We need 2,000 a year of the lower bar of a plant stand's cross-shaped foot. Heights are from the sill, positions from the stand's vertical axis.

- A second bar crosses yours at 90 degrees on the axis. There it is 30 mm wide and fills the height from 10 to 20 mm. Below 10 mm, its shoulders stand 30.2 mm apart and straddle your part. Its ends reach 87.5 mm out.
- A 10 mm dowel comes down the axis and must stop with its end 4 mm above the sill.
- A 40 x 40 mm column stands at 20 mm height, its sides at 45 degrees to your bar. Two of its corners rest on you.

The line joining neighbouring arm tips must lie at least 70 mm from the axis, and the foot must stay within a 200 mm circle. An arm tip can take 43 N upwards. Expect spilt water, and use stock cutters only.

The bar must fit between shoulders 30.2 mm apart and meet the column at 20 mm, so I use planed pine strip, 30 x 20 mm, with the grain lengthwise. At 175 mm long, its tip corners and the neighbour's lie on a line (87.5 + 15) / √2 = 72.5 mm from the axis.

The notch is cut from above, 30.2 mm long and 10 mm deep. It is routed right across, so the cutter leaves no rounded inside corners. Its depth is measured from the underside, which keeps both bars flat on the sill.

The dowel hole goes 6 mm into the notch floor and leaves 4 mm of wood. It is flat-bottomed, because a 118 degree drill point would take 3 mm of that.

Bending at the hole, counting only the 20 mm of width beside it, is 43 x 87.5 / 333 = 11 MPa, low for pine along the grain. The ends are mitred to give a 10 x 10 mm bevel on the upper edge.

The model, in CadQuery:

```python
"""Lower foot bar."""

import cadquery as cq

BAR_L = 175
BAR_W = 30
BAR_H = 20
BEVEL = 10  # at 45 degrees, on the upper edge of each end
LAP_PLAY = 0.2
LAP_W = BAR_W + LAP_PLAY
LAP_Z = BAR_H / 2  # where the notch floors meet, from the underside of both bars
WOOD_DOWEL_D = 10  # diameter, and the drill's
DOWEL_IN_FOOT = 16  # through the upper bar into the lower one, so that it pins the lap
ON_BASE = (True, True, False)
notch_z = LAP_Z

notch = cq.Workplane("XY", origin=(0, 0, notch_z)).box(LAP_W, BAR_W, LAP_Z, centered=ON_BASE)

# through the upper bar's web, blind in the lower bar's
dowel_hole = (
    cq.Workplane("XY", origin=(0, 0, BAR_H))
    .circle(WOOD_DOWEL_D / 2)
    .extrude(-DOWEL_IN_FOOT)
)

bar = (
    cq.Workplane("XY")
    .box(BAR_L, BAR_W, BAR_H, centered=ON_BASE)
    .edges("|Y and >Z")
    .chamfer(BEVEL)
    .cut(notch)
    .cut(dowel_hole)
)

result = bar
```
